The roof of a site robot's equipment deck covers walls whose half outline, in x/y from the vehicle's centre, runs -478/100, -435/143, -362/143, -268/247, 432/247, 475/204, and is the same on the other side. Steel posts 16 mm across with M8 threads stand under it at -120/±180, 320/±180, -405/±88 and -299/±88; they take the cargo and the mast, so the roof is only clamped on them. A battery of 234 x 354 mm and an electronics plate of 290 x 250 mm, both centred at x = 100, must lift out, and seven 11 mm cable plugs, 18 mm apart across y, pass at x = -333. Rain stands on it, and 40 are needed a year.

Since the posts carry the cargo, this sheet only has to keep water out and stay flat. I use 2 mm 5052, cut by laser to the walls' outline, with 4 mm radii at the corners. In steel it would weigh about three times as much.

The main opening is 340 x 380 mm. It passes the battery with 13 mm to spare at each side and the electronics plate with 25 mm at each end. It also leaves the posts outside it, with a rim 57 mm wide along each side. Eight 5.4 mm holes round it take M4 nuts pressed in from above, so that a lid can rest on them and squeeze its foam by a set amount.

The cable opening is 22 x 128 mm, since seven plugs span 119 mm. The posts get 9 mm holes for M8 screws. Two 9.5 mm holes near the rear corners take plugs.

The model, in build123d:

```python
"""Deck top."""

from build123d import *

SHEET = 2
CLEAR = {3: 3.4, 4: 4.5, 5: 5.5, 6: 6.6, 8: 9}  # ISO 273 medium; tapped holes are drawn at the thread's size
CLINCH_HOLE = {3: 4.2, 4: 5.4, 6: 8.7}  # self-clinching nuts
SCREW_LINE = 10
BLANK_HOLE = 9.5
DECK = [(-478, 100), (-435, 143), (-362, 143), (-268, 247), (432, 247), (475, 204)]
POST_Y = 180
DECK_PLUGS = [(402, -231), (402, 231)]
DECK_LID_X = 100
DECK_HATCH = (340, 380)
BAR_X = (-120, 320)
CAGE_FOOT_X = (-405, -299)
CAGE_FOOT_Y = 88
DUCT_X = -333
DUCT = (22, 128)
SIDES = (-1, 1)
UNDER = (Align.CENTER, Align.CENTER, Align.MAX)


def spots(place, points, z=0):
    return [place * Pos(x, y, z) for x, y in points]


def both_sides(half):
    """An outline from its half at +y."""
    return [*half, *[(x, -y, *z) for x, y, *z in reversed(half) if y]]


def drill(places, d, depth):
    """Holes that go in along -z of each place."""
    with Locations(*places):
        Cylinder(d / 2, depth, align=UNDER, mode=Mode.SUBTRACT)


def cut_out(place, face, depth):
    extrude(place * face, amount=depth, dir=-Plane(place).z_dir, mode=Mode.SUBTRACT)


def rounded(length, width, radius):
    with BuildSketch() as sketch:
        RectangleRounded(length, width, radius)
    return sketch.sketch


def grown(size, by):
    return [v + 2 * by for v in size]


def opening(size):
    return rounded(*size, 10)


def lid_screws(size, along, across):
    """The screws round an opening, in so many bays each way."""
    length, width = grown(size, SCREW_LINE)
    return [(length * (a / along - 0.5), width * (b / across - 0.5)) for a in range(along + 1) for b in range(across + 1) if a in (0, along) or b in (0, across)]


HERE = Location()
DECK_LID_SCREWS = lid_screws(DECK_HATCH, 2, 2)
POSTS = [(x, s * POST_Y) for x in BAR_X for s in SIDES] + [(x, s * CAGE_FOOT_Y) for x in CAGE_FOOT_X for s in SIDES]


def hatch(place, size, screws, t):
    cut_out(place, opening(size), t)
    drill(spots(place, screws), CLINCH_HOLE[4], t)


with BuildPart() as top:
    with BuildSketch() as plan:
        Polygon(*both_sides(DECK), align=None)
        fillet(plan.vertices(), 2 * SHEET)
    extrude(amount=-SHEET)
    drill(spots(HERE, POSTS), CLEAR[8], SHEET)
    drill(spots(HERE, DECK_PLUGS), BLANK_HOLE, SHEET)
    cut_out(Pos(DUCT_X, 0), opening(DUCT), SHEET)  # cables to the computer
    hatch(Pos(DECK_LID_X, 0), DECK_HATCH, DECK_LID_SCREWS, SHEET)  # battery and electrics come out here

result = top.part
```
